We need the feet on which a welding positioner stands on a concrete floor, 160 a year. Each foot lies under a 150 mm square steel tube of the machine's bed and starts flush with the tube's inner side. Outside the tube it must leave room for two M16 floor anchors and for a 15 mm thick upright rib, which stands on the foot's centreline and reaches 100 mm out from the tube. A socket wrench has to pass over the anchor nuts.

The machine weighs 900 kg and carries 500 kg. With the drive's peak torque of 2,500 N m across the bed, one foot presses on the floor with up to 8 kN. The hall is dry, with grinding dust and spatter.

The foot spreads 8 kN over concrete and gives the anchors a place that a wrench can reach. A flat plate does both. I cut it by laser from 15 mm S235, which welds readily to the tube and the rib.

It measures 135 x 260 mm, so the floor sees 8,000 / 35,100 = 0.23 MPa. The 260 mm cover the tube's 150 mm and stand out by 110 mm, which leaves 10 mm beyond the rib's end for a weld. Even without the rib, that overhang bends with only 0.23 x 135 x 110² / 2 = 188 N m, or 37 MPa.

The two 17.5 mm anchor holes lie 38 mm to each side of the centreline and 70 mm out from the tube. From hole centre to rib face there are 30.5 mm, enough for a socket. The corners are bevelled by 6 mm. Paint follows after welding.

The part in OpenSCAD (millimetres):

```openscad
// Bed foot. The origin is the middle of its underside; the tube covers y = -130 to 20, and the rib stands beyond it.

$fn = 96;

CLEARANCE_M16 = 17.5;  // ISO 273 medium
FOOT_T = 15;
BED_FOOT_W = 135;
BED_FOOT_D = 260;
BEVEL = 6;
eps = 0.01;

module oblong(w, h, bevel) {
    x = w / 2;
    y = h / 2;
    polygon([
        [x, y - bevel], [x - bevel, y],
        [bevel - x, y], [-x, y - bevel],
        [-x, bevel - y], [bevel - x, -y],
        [x - bevel, -y], [x, bevel - y]
    ]);
}

module bed_foot() {
    difference() {
        linear_extrude(FOOT_T)
            oblong(BED_FOOT_W, BED_FOOT_D, BEVEL);

        // floor anchors
        for (x = [-38, 38])
            translate([x, 90, -eps])
                cylinder(d = CLEARANCE_M16, h = FOOT_T + 2 * eps);
    }
}

bed_foot();
```
